A camera looks at a patient's eye through a 50 mm lens, and this ring holds the lens in its fixed barrel and finishes the opening that the patient sees. From the barrel's front face, the barrel has an M53 x 0.75 thread 7.5 mm deep, and the lens offers its curved front 7.15 mm in, at a diameter of 46 mm, which must stay clear. A bowl turns round the barrel: its face lies 1.5 mm behind the barrel's front, with a 62 mm hole that should be hidden, and a small camera ring on it begins 39.5 mm from the axis. The ring carries only the lens, 39 g, is wiped with disinfectant and must not throw light back. Thirty a year are needed.

A fine thread and a seat true to it call for turning, from aluminium tube. Black anodising keeps stray light down and bears wiping.

The thread runs about 6 mm and ends in a narrow rim that presses on the lens at 46 mm diameter. The flange stops 0.5 mm before the barrel, so the ring tightens on the glass and never on the barrel's face.

The flange is 76 mm across and 4 thick. It hides the 62 mm hole by 7 mm all round and stays 1.5 mm inside the turning camera ring. Its back runs 2 mm from the bowl's face, so nothing rubs.

Inside, a cone opens from 46 to 58 mm toward the patient, which keeps the edge out of the view. An undercut behind the flange gives the threading tool room to run out. The cone starts 5 mm behind the ring's front, which leaves a neck of 1.1 mm between flange and thread. From 7 mm behind, cone and undercut would leave only 0.25 mm, which can tear in turning or at a knock.

CAD program (FreeCAD, mm):

```python
"""Lens surround."""

import math

import FreeCAD as App
import Part
from FreeCAD import Vector

LENS_Z = 266
LENS_FRONT = 161.5
LENS_CLEAR = 46
SURROUND_D = 76
SURROUND_Z = (256, 260)
SURROUND_THREAD = 53


def turned(*section):
    """A body of revolution about z, from corners (diameter, z)."""
    points = [Vector(d / 2, 0, z) for d, z in section]
    face = Part.Face(Part.makePolygon(points + points[:1]))
    return face.revolve(Vector(0, 0, 0), Vector(0, 0, 1), 360)


def sag(radius, d):
    return radius - math.sqrt(radius**2 - d**2 / 4)


LENS_RIM = LENS_Z + sag(LENS_FRONT, LENS_CLEAR)
SURROUND_SECTION = [(58, SURROUND_Z[0]), (SURROUND_D - 3, SURROUND_Z[0]), (SURROUND_D, SURROUND_Z[0] + 1.5), (SURROUND_D, SURROUND_Z[1]), (SURROUND_THREAD - 1.2, SURROUND_Z[1]),
                    (SURROUND_THREAD - 1.2, SURROUND_Z[1] + 1.5), (SURROUND_THREAD, SURROUND_Z[1] + 1.5), (SURROUND_THREAD, LENS_RIM - 0.5), (SURROUND_THREAD - 1, LENS_RIM), (LENS_CLEAR, LENS_RIM), (LENS_CLEAR, 261)]  # a longer cone would thin the neck at the undercut


def make_lens_surround():
    """Screws into the barrel, M53 x 0.75, and holds the lens. The barrel's front face lies at z = 260.5, and z runs into the barrel."""
    return turned(*SURROUND_SECTION)


result = make_lens_surround()
Part.show(result)
```
